- Holds the root of one 40 mm arm tube between two frame plates of a multirotor.
- The plates are 44 mm apart, with the tube's axis midway.
- Stations run outward along the arm from the craft's centre. Both plates have M4 holes at 115 and 157, 24 mm either side of the axis.
- At station 115 an M4 bolt passes vertically through the tube into the lower plate, to keep the rotor level. Its head comes down through a hole in the upper plate and rests on this part.
- The rotor lifts with up to 150 N at station 815.
- A mechanic must be able to release the tube from above and draw it outward, while the seat stays on the lower plate.
- Crop chemicals and washing water may reach it.
- 600 a year.

The rotor's lift tries to lever the tube out. Held at the two bolt stations, the outer support carries 150 × 700 / 42 = 2.5 kN and the inner one 2.35 kN the other way. Two separate clamps would pass those forces to the plates as local bending, so I make both rings and their side webs in one piece, milled from 6061 and anodised against the crop chemicals and washing water. The rings are 10 mm wide. The webs are 2.5 mm thick; the unslit one alone, 44 mm high, averages 21 MPa in shear.

The bore is 40.05 mm, chamfered at the outer end so that the tube enters easily. A 3 mm slit along one side lets it close. The bolt holes are clear in the upper half and tapped in the lower, so bolts from above pinch the tube while short screws from below keep the seat in place. The window's 6.5 mm corners admit a 12 mm cutter.

The model, in FreeCAD:

```python
"""Arm seat. Two rings and their webs in one piece, slit along one side. The origin is on the tube's axis at station 136, midway between the rings; x points outward along the arm and z up."""

import FreeCAD as App
import Part
from FreeCAD import Vector

CLEAR = {3: 3.4, 4: 4.5, 5: 5.5}  # clearance holes, ISO 273 medium
CLAMP_H = 22
CLAMP_W = 56
CLAMP_T = 10
CLAMP_BOLT_Y = 24
CLAMP_STATIONS = (115, 157)  # the two rings of an arm seat; its webs carry the 2.5 kN between them
SEAT_R, SEAT_SPAN = sum(CLAMP_STATIONS) / 2, CLAMP_STATIONS[1] - CLAMP_STATIONS[0]
SEAT_WEB, SEAT_WINDOW_R, SEAT_SLIT, SEAT_PLAY, SEAT_CHAMFER = 2.5, 6.5, 3, 0.05, 0.5
ARM_BOLTS = [(r, y) for r in CLAMP_STATIONS for y in (-CLAMP_BOLT_Y, CLAMP_BOLT_Y)]  # tapped in the seat's lower half, for a bolt from above and a screw from below
KEY_R = CLAMP_STATIONS[0]
KEY_HOLE = 4.2
INNER_D = 40


def rounded_block(length, width, radius):
    """A block of the seat's full height, centred on the origin, with its upright edges rounded."""
    block = Part.makeBox(length, width, 2 * CLAMP_H, Vector(-length / 2, -width / 2, -CLAMP_H))
    upright = [e for e in block.Edges if e.BoundBox.ZLength > CLAMP_H]
    return block.makeFillet(radius, upright)


SEAT_BOLTS = [(r - SEAT_R, y) for r, y in ARM_BOLTS]


def seat_outline():
    return rounded_block(SEAT_SPAN + CLAMP_T, CLAMP_W, 1)


def seat_window():
    return rounded_block(SEAT_SPAN - CLAMP_T, CLAMP_W - 2 * SEAT_WEB, SEAT_WINDOW_R)


bore, half = INNER_D + SEAT_PLAY, (SEAT_SPAN + CLAMP_T) / 2
seat = seat_outline().cut(seat_window())
for x, y in SEAT_BOLTS:
    seat = seat.cut(Part.makeCylinder(4 / 2, 2 * CLAMP_H, Vector(x, y, -CLAMP_H)))
    seat = seat.cut(Part.makeCylinder(CLEAR[4] / 2, 2 * CLAMP_H, Vector(x, y, -SEAT_SLIT / 2)))
seat = seat.cut(Part.makeCylinder(KEY_HOLE / 2, 2 * CLAMP_H, Vector(KEY_R - SEAT_R, 0, -CLAMP_H)))

profile = Part.makePolygon([
    Vector(-half, 0, 0),
    Vector(-half, bore / 2, 0),
    Vector(half - SEAT_CHAMFER, bore / 2, 0),
    Vector(half, bore / 2 + SEAT_CHAMFER, 0),
    Vector(half, 0, 0),
    Vector(-half, 0, 0),
])
seat = seat.cut(Part.Face(profile).revolve(Vector(0, 0, 0), Vector(1, 0, 0), 360))
seat = seat.cut(Part.makeBox(2 * half, CLAMP_W, SEAT_SLIT, Vector(-half, 0, -SEAT_SLIT / 2)))

result = seat
Part.show(result)
```
